We need a part that keeps a piezo stack squeezed at all times and passes its stroke to two end blocks. Take the column's centre as datum, X along the stack.

The stack is 10 x 10 x 90 mm, with a 10 x 10 x 0.64 shim at one end; the preload of 1,600 N shortens it by 0.04. It must stay centred. The loaded part measures 104.7 over its end faces, where two M3 screws per end enter 3.35 mm deep at Y ±3.5, Z 0. A 0.4 mm shim lies between each end face and its end block.

It lies in a pocket 26 wide up to X ±41, narrowing to 15 at X ±52.75, with R3.5 corners. Ledges touch it at Z +5, and a sensor bridge passes at Z -5.7.

In use the ends move apart by up to 0.12 mm more. The part's own stiffness may not exceed 10 N/µm, or it eats the stroke. 5 to 50 °C, 150 a year.

Low stiffness with 1,600 N of pull calls for long thin bands. Two bands of 0.5 x 3.6 mm join two end caps and give about 8.4 N/µm, so the preload is a stretch of 0.19 mm. Stress is 1,600 / 3.6 = 444 MPa at rest, and about 720 MPa with the further 0.12 mm.

That needs a strong steel: 17-4PH aged to its hardest state yields at about 1,170 MPa. Bands and caps are one piece, as a weld would soften the steel where it is stressed. The bar is milled, tapped, aged and ground on its ends, then the wire opens it. R12 scoops widen the bands into the caps.

The program draws the frame free, as it is cut, with 90.41 between the seats and 104.51 over the end faces. The stretch of 0.19 mm brings these to 90.6 and 104.7 once the stack is in. Cut to the fitted size, the frame would squeeze the stack with only about 280 N, some 1,320 N too little.

Each cap has a seat 10.1 wide and 1.2 deep that centres the stack in Y, with relieved corners for its square edges; a flat plate sets it in Z at assembly. The caps' outer corners have 1 mm chamfers, without which they would foul the pocket's radii.

The part in build123d (millimetres):

```python
"""Preload frame. Two end caps and the two thin bands between them, in one piece; a seat in each cap centres the stack."""

from build123d import *

AXIS_Z = 15.7  # the column's height in the whole stage; the frame is drawn about the column's centre, at Z 0
ROOT_R = 0.2
TAP_DRILL = {2: 1.6, 3: 2.5}
RUN_ON = 0.8
END_SCREW_Y = (-3.5, 3.5)
STACK_W, STACK_L = 10, 90
FRAME_L, FRAME_W = 104.7, 15  # as fitted
STRETCH, STACK_GIVE = 0.19, 0.04  # the preload of 1600 N lengthens the free frame and shortens the stack
FREE_L = FRAME_L - STRETCH
PRELOAD_SHIM_T = 0.64  # ground to suit the measured stack
SEATS_L = STACK_L - STACK_GIVE + PRELOAD_SHIM_T  # as fitted
SEAT_W, SEAT_DEPTH, SEAT_RELIEF = STACK_W + 0.1, 1.2, 0.45
OPENING_R, CAP_CHAMFER, CAP_THREAD = 0.8, 1, 4.3
BAND_T, BAND_WAIST, SCOOP_L, SCOOP_R = 0.5, 3.6, 94, 12


def opening_corners(length):
    """The frame's opening as (x, y, radius): a seat in each cap, relieved for the stack's corners."""
    floor, band, lip = length / 2, FRAME_W / 2 - BAND_T, SEAT_W / 2
    face, neck, relief = floor - SEAT_DEPTH, floor - SEAT_RELIEF, lip + SEAT_RELIEF
    quarter = [(floor, relief, ROOT_R), (neck, relief, ROOT_R), (neck, lip, 0), (face, lip, 0), (face, band, OPENING_R)]
    half = [(x, -y, r) for x, y, r in reversed(quarter)] + quarter
    return half + [(-x, -y, r) for x, y, r in half]


def rounded(corners):
    with BuildSketch() as outline:
        Polygon(*[(x, y) for x, y, _ in corners], align=None)
        for x, y, radius in corners:
            if radius:
                fillet(outline.vertices().sort_by_distance((x, y, 0))[0], radius)
    return outline.sketch


def tapped(d, depth):
    """The sizes of a blind thread and of its drilled run-on, for CounterBoreHole."""
    return TAP_DRILL[d] / 2, d / 2, depth, depth + RUN_ON


def on_ends(x, z=AXIS_Z):
    """The places of the four end screws, their z pointing outward."""
    return [Pos(side * x, y, z) * Rot(0, side * 90, 0) for side in (-1, 1) for y in END_SCREW_Y]


opening = rounded(opening_corners(SEATS_L - STRETCH))  # the frame is drawn free, as it is cut
with BuildPart() as frame:
    with BuildSketch() as plan:
        Rectangle(FREE_L, FRAME_W)
        chamfer(plan.vertices(), CAP_CHAMFER)
        add(opening, mode=Mode.SUBTRACT)
    extrude(amount=STACK_W / 2, both=True)
    with BuildSketch(Plane.XZ):
        with Locations((0, BAND_WAIST / 2)):
            RectangleRounded(SCOOP_L, 3 * SCOOP_R, SCOOP_R, align=(Align.CENTER, Align.MIN))
        mirror(about=Plane.XZ)
    extrude(amount=FRAME_W, both=True, mode=Mode.SUBTRACT)
    with Locations(*on_ends(FREE_L / 2, 0)):
        CounterBoreHole(*tapped(3, CAP_THREAD))

result = frame.part
```
